Staff look through the doors of a tray cabinet to see what is inside. Each door leaf is a folded steel pan with four triangular windows, which this part closes from behind.

- Measured from the leaf's centre, the windows reach 131 to each side and 301 up and down.
- The leaf's inner face is flat. Return lips along its long edges leave 373 mm between them; top and bottom flanges leave about 800. The pan is 28 deep inside.
- No fixings may show on the outside.
- The leaf is swung and shut by hand many times a day, in a hall that varies by 20 degrees.
- It should mute the view a little, but show whether anything inside has come loose.
- 160 are needed a year.

One sheet behind all four windows is simpler than four small panes. Tinted acrylic, 3 mm thick and laser cut, gives the muted view and a clean edge without further work.

At 312 x 650 it overlaps the windows by about 25 mm all round. That takes a 12 mm band of foam tape along the rim, still 12 mm or more away from the openings, so nothing shows from outside. It also passes between the lips with 30 mm to spare on each side.

Tape instead of screws has a second reason. Over 20 degrees, acrylic grows about 0.75 mm more than steel along 650 mm, or 0.4 at each end, which a 1 mm elastic tape can follow. Screw holes would start cracks there. The pane weighs 0.7 kg, little for some 22,000 mm² of tape. Corners of 3 mm radius keep it from chipping.

The model, in OpenSCAD:

```openscad
// Door pane.

$fn = 96;

pane = [312, 650, 3];
corner_radius = 3;

module slab(width, length, height, radius) {
    linear_extrude(height)
        offset(r = radius)
            square([width - 2 * radius, length - 2 * radius], center = true);
}

slab(pane[0], pane[1], pane[2], corner_radius);
```
